- On a toy robot's right side, this part turns a crank's motion into pure lift. It holds the leg upright and rocks the arm.
- Datum: crank axis and the robot's middle plane. x back, y up, z outward to the right, in mm.
- Guides: two fixed ABS pegs, 4 across, at (−10.5, −12.5) and (−10.5, 14), ending at z 25.5 under 6.5 washers.
- Crank pin: acetal, 4.6 across, circling at radius 2.5, also ending at z 25.5.
- Leg: z 20.25 to 22.75, but from y −9 down (at mid-stroke) its ribs stand out to z 25, and sweep 5.5 to the front and back of the crank axis. Its fork, 4.8 wide, needs a pin at (−14.2, 0).
- Arm lever: z 26.4 to 28.5. Its fork, 3.8 wide, needs a pin at (−11.5, 30) at mid-stroke.
- Floor friction on the foot can load the leg's pin with 17 N.
- About 90 strokes a minute, greased. 100,000 a year.

Only the lift may pass, so the plate has two upright slots on the guide pegs and one level slot for the crank pin. The level slot lets the pin's fore-and-aft motion run free. Each slot is 0.2 mm wider than its pin and allows 5.6 mm of travel for a 5 mm stroke.

The plate is 2.4 mm thick, from z 23.0 to 25.4. That leaves 0.25 mm to the leg and 0.1 under the washers. Over the leg's ribs the plate ends at y −8.5, 0.5 mm above them, and the lower guide slot's rim stays 1.1 mm in front of them. The rims round the guide slots are 1.8 mm wide.

A 4.6 mm peg reaches inward through the leg's fork. At 17 N, acting about 1.5 mm from the plate, the bending moment at its root is only 26 N mm. It is cored from outside to avoid a thick spot. A 3.6 mm pin reaches outward through the whole lever.

PA6 is chosen because it rubs on ABS and acetal, and unlike plastics wear each other less. Plate and pins all lie along one pull, so a plain two-part mould makes it.

The model, in build123d:

```python
"""Hip slide right. It is drawn as the left one, then mirrored: here z points to the robot's left, so the finished piece lies at negative z."""

import math
from build123d import *

UP = (0, 0, 1)
DOWN = (0, 0, -1)
SEAT = 1.4
DRAFT = 0.6
GAP = 0.15  # round a piece that lies in another
LEAD_IN = 0.3
CRANK_Y, CRANK_Z = 1.5, 58
THROW = 2.5
FORK_X = -14.2
GUIDES = [(-10.5, -12.5), (-10.5, 14)]
GUIDE_D = 4
SLIDE_T, SLIDE_RIM, SLIDE_PLATE = 2.4, 1.8, (-8.5, 6.5)
LEG_X = 21.5
LEG_T = 2.5
CRANK_PIN_D = 4.6
RUN = 0.2  # on the diameter of a moulded bearing
SHOULDER_Z = 88
LEVER_L = 10
LEVER_FACES = (26.4, 29.1)
LEVER_T = 2.1
LEVER_PIN_D = 3.6
LEG_IN, LEG_OUT = LEG_X - LEG_T / 2 - GAP, LEG_X + LEG_T / 2 + GAP  # the faces that a leg runs between
SLIDE_IN = LEG_OUT + RUN / 2
LEVER_PIN = (-LEVER_L - CRANK_Y, SHOULDER_Z - CRANK_Z)


def slope(angle):
    return math.tan(math.radians(angle))


def post(at, way, d, length, draft=DRAFT):
    """A boss or a core pin, d across where it starts. It widens by the draft, or narrows if that is negative."""
    plane = Plane(origin=at, z_dir=way)
    return Solid.make_cone(d / 2, d / 2 + length * slope(draft), length, plane) if draft else Solid.make_cylinder(d / 2, length, plane)


def peg(at, way, d, length, draft=DRAFT, lead=LEAD_IN):
    """A post from its chamfered tip."""
    return post(at, way, d - 2 * lead, lead, 45).fuse(post(Vector(at) + Vector(way) * lead, way, d, length - lead, draft))


def make_hip_slide_left():
    """About the crank's axis, at mid-stroke. The crank pin lifts it, its peg keeps the leg upright, and its pin rocks the shoulder lever."""
    (x, low), (_, high) = GUIDES
    stroke, outer = 2 * THROW + 2 * LEAD_IN, SLIDE_IN + SLIDE_T
    back = stroke / 2 + (CRANK_PIN_D + RUN) / 2 + SLIDE_RIM
    with BuildPart() as slide:
        with BuildSketch(Plane.XY.offset(SLIDE_IN)):
            with Locations((x, (low + high) / 2)):
                SlotCenterToCenter(high - low + stroke, GUIDE_D + RUN + 2 * SLIDE_RIM, rotation=90)
            with Locations(((x + back) / 2, sum(SLIDE_PLATE) / 2)):
                RectangleRounded(back - x, SLIDE_PLATE[1] - SLIDE_PLATE[0], SLIDE_RIM)
            SlotCenterPoint(((x + LEVER_PIN[0]) / 2, (high + LEVER_PIN[1]) / 2), LEVER_PIN, LEVER_PIN_D + SLIDE_RIM)
            with Locations((FORK_X, 0)):
                Circle((CRANK_PIN_D + SLIDE_RIM) / 2)
            with Locations(*GUIDES):
                SlotCenterToCenter(stroke, GUIDE_D + RUN, rotation=90, mode=Mode.SUBTRACT)
            SlotCenterToCenter(stroke, CRANK_PIN_D + RUN, mode=Mode.SUBTRACT)
        extrude(amount=SLIDE_T)
        add(peg((FORK_X, 0, LEG_IN + GAP), UP, CRANK_PIN_D, SLIDE_IN - LEG_IN - GAP, 0))
        add(peg((*LEVER_PIN, LEVER_FACES[0] + LEVER_T), DOWN, LEVER_PIN_D, LEVER_FACES[0] + LEVER_T - outer, 0))
        add(post((FORK_X, 0, outer), DOWN, 1.8, outer - LEG_IN - GAP - SEAT, -DRAFT), mode=Mode.SUBTRACT)  # coring
    return slide.part


piece = make_hip_slide_left()

with BuildPart() as other:
    mirror(piece, about=Plane.XY)

result = other.part
```
